A shaker's power socket needs a firm mount that also closes the housing opening behind which it sits, 49 mm wide and from 3.5 to 45.5 mm high. Measured from the middle of the bracket's seat, at its outer face, the socket's 12 mm neck, with two flats 11 mm apart above and below, is centred 30.5 mm up and clamped by a nut; two bosses for 2.9 mm screws lie 14 mm either side and 13 mm inward; two housing forks, 25.7 mm either side, can steady an edge between 43 and 50.5 mm up; and a 29 x 13.5 mm label goes on the outer face, centred 14 mm up. Pushing in the plug puts up to 20 N on the socket, indoors, and 3,000 brackets are needed a year.

One folded strip does both jobs. I cut it by laser from 1.5 mm DC01 steel and bend it once, which needs no dedicated tool, then powder coat it.

The upright is 56 mm wide and 49 mm high, so it overlaps the opening by about 3 mm all round, and its top edge enters the forks. The foot is 20 mm deep and has two 3.6 mm holes for the screws.

The socket hole is 12.2 mm with flats 11.2 mm apart, so the socket cannot turn while its nut is tightened.

Even without help from the forks, the plug's push is light work: 20 N x 30.5 mm over a section modulus of 56 x 1.5²/6 = 21 mm³ gives 29 MPa at the fold. The inside radius equals the sheet's thickness.

The part in OpenSCAD (millimetres):

```openscad
// Inlet bracket.

$fn = 96;
eps = 0.01;

function both_sides(points) = [for (p = points, side = [-1, 1]) [side * p[0], p[1]]];

function arc(centre, r, from, to, steps = $fn / 4) =
    [for (i = [0 : steps])
        let (a = from + (to - from) * i / steps)
        centre + r * [cos(a), sin(a)]];

BRACKET_W = 56;
BRACKET_T = 1.5;
BRACKET_Z = 30.5;
BRACKET_H = 49;
BRACKET_FOOT = 20;
BRACKET_HOLES = both_sides([[14, 13]]);

// for an M12 panel socket, barrel plug 5.5 x 2.5
SOCKET_Z = 61;
SOCKET_HOLE = 12.2;
SOCKET_FLATS = 11.2;

module section() {
    bend = [2 * BRACKET_T, 2 * BRACKET_T];
    polygon(concat(
        arc(bend, 2 * BRACKET_T, 180, 270),
        [[BRACKET_FOOT, 0], [BRACKET_FOOT, BRACKET_T]],
        arc(bend, BRACKET_T, 270, 180),
        [[BRACKET_T, BRACKET_H], [0, BRACKET_H]]
    ));
}

module socket_hole() {
    intersection() {
        circle(d = SOCKET_HOLE);
        square([SOCKET_HOLE + 2 * eps, SOCKET_FLATS], center = true);
    }
}

module bracket() {
    difference() {
        rotate([90, 0, 90])
            linear_extrude(BRACKET_W, center = true)
                section();

        for (p = BRACKET_HOLES)
            translate([p[0], p[1], -eps])
                cylinder(r = 1.8, h = BRACKET_T + 2 * eps);

        translate([0, BRACKET_T + eps, SOCKET_Z - BRACKET_Z])
            rotate([90, 0, 0])
                linear_extrude(BRACKET_T + 2 * eps)
                    socket_hole();
    }
}

bracket();
```
